This foot carries a 16.5 kg robot arm with a 3 kg load on a bench pad, indoors with dust and splashes, and passes up to 107 N m both about the vertical and as tipping; 1,000 are needed a year. From the centre of the mounting face, the pad has M6 threads on an 88 mm square and 6 mm dowels at radius 62.5 mm, at 62° and 242°, while the arm's round spigot comes down to a height of 58.5 mm, 88 mm across above and 86.4 mm at its O-ring, with sixteen radial M3 threads at height 67.5 mm, the first at 11.25°, and a 3 mm pin at 0°. A silicone band, 8 mm wide and 1 mm thick, goes round the foot's mouth and covers the screws. Cables rise through the middle from a bulkhead connector that faces 180° at height 24 mm, with a 40 × 28 mm flange and two M3 screws 30 mm apart, and a 115 mm plate on a foam ring closes the underside with four M3 screws at radius 53.5 mm, the first at 20°.

The foot has to be hollow for the cables and stiff under tipping, so it is an A356 gravity die casting, machined where it mates. The hollow narrows upward, from 94 to 83 mm across its flats, so a solid core draws out from below.

The foot is a rounded square 9 mm thick, which puts metal under the corner bolts. Four pockets, open upward with 1° of draft, let the M6 heads reach it. Tipping along a diagonal loads one bolt most, by 107 / (0.088 × √2) = 860 N.

The socket is 13 mm deep. Its sixteen countersunk holes sit 0.08 mm lower than the spigot's threads, so the screws pull the spigot down onto the floor. At peak torque each carries 107 / (0.044 × 16) = 152 N. A notch takes the pin, and two slots in the mouth let a lever part the seam.

A flat pad, 61.5 mm from the axis, seats the connector. The underside is recessed 3.5 mm, so plate and screw heads stay clear of the bench.

The model, in CadQuery:

```python
"""Base."""

import math
import cadquery as cq

sin, cos, tan = (lambda a, f=f: f(math.radians(a)) for f in (math.sin, math.cos, math.tan))

SHOULDER_HEIGHT = 135  # mounting face to J2
LEAD_IN = 0.5
M3 = 3
M3_CLEAR = 3.4
M3_DEPTH = 8.5
GAP = 0.5  # between two links that turn
BAND_WIDTH, BAND_THICK = 8, 1  # of the silicone band round the socket's mouth, over the screws
SOCKET_DEPTH, SOCKET_SHOULDER = 13, 2.5
SCREW_ROW = 4
DRAW, SEAM_SINK = 0.08, 6.8  # the countersinks lie this much further in than their threads, so that the cones draw the faces tight
SCREW_LAND, SEAL_STEP, RAMP = 7, 0.8, 20  # the O-ring passes clear of the holes, and a ramp leads it into a narrower bore
RAMP_END = SCREW_LAND + SEAL_STEP / tan(RAMP)
NOTCH_WIDTH = 3.1
NOTCH_DEPTH = 6.5
PRY_WIDTH, PRY_DEPTH = 5, 1.2  # two slots in each socket's mouth, to lever the seam apart
GASKET_GAP = 2

LARGE_D, LARGE_SOCKET, LARGE_SEAM_SCREWS = 100, 88, 16
LARGE_LIP, LARGE_SEAL_BORE = LARGE_D - 2 * BAND_THICK, LARGE_SOCKET - 2 * SEAL_STEP
BASE_CROSS = 63
BASE_TOP = SHOULDER_HEIGHT - BASE_CROSS - GAP
FOOT, FOOT_THICK = (63, 74), 9  # half widths across flats and corners
FLARE = [(FOOT_THICK, 61, 71), (20, 56.5, 63), (34, 53, 56), (49, 50.8, 51.6), (BASE_TOP - BAND_WIDTH, LARGE_D / 2, LARGE_D / 2)]  # height, flat, corner
POCKET_WALL, POCKET_RADIUS, DRAFT = 33, 6, 2
BOLT_SPACING = 88
BOLT_HOLE = 6.6
BOLT_SEAT = 12
BOLT_SEAT_DEPTH = 0.5
BASE_ROOM = (47.5, 44)  # half widths at the floor
FLOOR_D = 115
FLOOR_RECESS = 3.5
FLOOR_SCREW_R = 53.5
FLOOR_SCREW_ANGLES = (20, 110, 200, 290)
FLOOR_REBATE = 101
DOWEL_D, DOWEL_DEPTH, DOWEL_R, DOWEL_ANGLES = 6, 6, 62.5, (62, 242)
PAD_X, PAD_WIDTH, PAD_TOP, INLET_Z, INLET_HOLE, INLET_SCREWS = 61.5, 42, 39, 24, 21, 30  # for a size 3A heavy-duty bulkhead housing


def polar(r, angle):
    return (r * cos(angle), r * sin(angle))


def spaced(count):
    """Angles of a screw circle; 0, where the clocking pin sits, lies between two of them."""
    return [360 * (k + 0.5) / count for k in range(count)]


def turned(body, angle):
    return body.rotate((0, 0, 0), (0, 0, 1), angle)


def base_section(flat, corner, z, inset=0):
    """A smooth outline with these half widths across its flats and its corners."""
    points = [cq.Vector(*polar(flat + (corner - flat) * sin(2 * a) ** 2 - inset, a), z) for a in range(135, 495, 10)]
    edge = cq.Edge.makeSpline(points, periodic=True, parameters=list(range(len(points) + 1)))
    return cq.Wire.assembleEdges([edge])


def loft(sections):
    return cq.Workplane(obj=cq.Solid.makeLoft(sections))


def rounded_rect(length, width, radius, centre):
    return cq.Sketch().rect(length, width).vertices().fillet(radius).reset().moved(cq.Location(cq.Vector(*centre)))


def socket_cut():
    """What is machined out of the lip: the stepped socket, the screws' holes, the pin's notch and the pry slots."""
    over = 0.04
    cut = (
        cq.Workplane("XZ", origin=(0, 0, BASE_TOP))
        .polyline([
            (0, 0),
            (LARGE_SOCKET / 2 + LEAD_IN, 0),
            (LARGE_SOCKET / 2, -LEAD_IN),
            (LARGE_SOCKET / 2, -SCREW_LAND),
            (LARGE_SEAL_BORE / 2, -RAMP_END),
            (LARGE_SEAL_BORE / 2, -SOCKET_DEPTH),
            (0, -SOCKET_DEPTH),
        ])
        .close()
        .revolve(360, (0, 0), (0, 1))
    )
    face = LARGE_LIP / 2 + over
    sink = (SEAM_SINK - M3_CLEAR) / 2 + over
    screw = (
        cq.Workplane("XZ", origin=(0, 0, BASE_TOP - SCREW_ROW - DRAW))
        .polyline([
            (face - 8, 0),
            (face - 8, M3_CLEAR / 2),
            (face - sink, M3_CLEAR / 2),
            (face, SEAM_SINK / 2 + over),
            (face, 0),
        ])
        .close()
        .revolve(360, (0, 0), (1, 0))
    )
    for angle in spaced(LARGE_SEAM_SCREWS):
        cut = cut.union(turned(screw, angle))
    mouth = cq.Workplane("XY", origin=(LARGE_LIP / 2 - 2, 0, BASE_TOP))
    cut = cut.union(mouth.rect(8, NOTCH_WIDTH).extrude(-NOTCH_DEPTH))
    pry = cq.Workplane("XY", origin=(LARGE_LIP / 2 - 2, 0, BASE_TOP)).rect(8, PRY_WIDTH).extrude(-PRY_DEPTH)
    for angle in (90, 270):  # across the socket, each between two screws
        cut = cut.union(turned(pry, angle))
    return cut


def base_pocket():
    """Clears one corner of the flare for a mounting bolt."""
    low = POCKET_WALL + 1
    high = low - (BASE_TOP - FOOT_THICK) * tan(DRAFT / 2)
    return (
        cq.Workplane("XY")
        .placeSketch(
            rounded_rect(60, 60, POCKET_RADIUS, (low + 30, low + 30, FOOT_THICK)),
            rounded_rect(63, 63, POCKET_RADIUS + 1, (high + 31.5, high + 31.5, BASE_TOP + 2)),
        )
        .loft()
    )


def base_skin():
    """Foot, flare, bolt pockets and the inlet's pad."""
    skin = loft([base_section(flat, corner, z) for z, flat, corner in FLARE])
    pocket = base_pocket()
    for angle in (0, 90, 180, 270):
        skin = skin.cut(turned(pocket, angle))
    lean = (PAD_TOP - FOOT_THICK) * tan(DRAFT)
    pad = (
        cq.Workplane("XY")
        .placeSketch(
            rounded_rect(PAD_X, PAD_WIDTH + 2 * lean, 3, (-PAD_X / 2, 0, FOOT_THICK)),
            rounded_rect(PAD_X, PAD_WIDTH, 3, (-PAD_X / 2, 0, PAD_TOP)),
        )
        .loft()
    )
    foot = loft([base_section(*FOOT, 0), base_section(*FOOT, FOOT_THICK, FOOT_THICK * tan(DRAFT))])
    return skin.union(pad).union(foot)


def base_room():
    top = BASE_TOP - SOCKET_DEPTH
    throat = LARGE_SOCKET / 2 - SOCKET_SHOULDER  # radius of the cast bore behind the socket
    return loft([base_section(*BASE_ROOM, 0), base_section(throat, throat, top)])


def inlet_plane():
    return cq.Plane(origin=(-PAD_X, 0, INLET_Z), xDir=(0, -1, 0), normal=(-1, 0, 0))


base = (
    base_skin()
    .union(cq.Workplane("XY", origin=(0, 0, BASE_TOP)).circle(LARGE_LIP / 2).extrude(-BAND_WIDTH))
    .cut(socket_cut())
    .cut(base_room())
)

# floor
base = (
    base
    .cut(cq.Workplane("XY").circle(FLOOR_D / 2 + 0.25).extrude(FLOOR_RECESS))
    .cut(cq.Workplane("XY").circle(FLOOR_REBATE / 2).extrude(FLOOR_RECESS + GASKET_GAP))
    .cut(
        cq.Workplane("XY", origin=(0, 0, FLOOR_RECESS))
        .pushPoints([polar(FLOOR_SCREW_R, a) for a in FLOOR_SCREW_ANGLES])
        .circle(M3 / 2)
        .extrude(M3_DEPTH)
    )
    .cut(
        cq.Workplane("XY")
        .pushPoints([polar(DOWEL_R, a) for a in DOWEL_ANGLES])
        .circle(DOWEL_D / 2)
        .extrude(DOWEL_DEPTH)
    )
)

# mounting bolts
bolts = cq.Workplane("XY", origin=(0, 0, FOOT_THICK)).rarray(BOLT_SPACING, BOLT_SPACING, 2, 2)
base = (
    base
    .cut(bolts.circle(BOLT_HOLE / 2).extrude(-FOOT_THICK))
    .cut(bolts.circle(BOLT_SEAT / 2).extrude(-BOLT_SEAT_DEPTH, combine=False))
)

# inlet
base = (
    base
    .cut(cq.Workplane(inlet_plane()).circle(INLET_HOLE / 2).extrude(-20))
    .cut(
        cq.Workplane(inlet_plane())
        .pushPoints([(-INLET_SCREWS / 2, 0), (INLET_SCREWS / 2, 0)])
        .circle(M3 / 2)
        .extrude(-M3_DEPTH)
    )
)

result = base
```
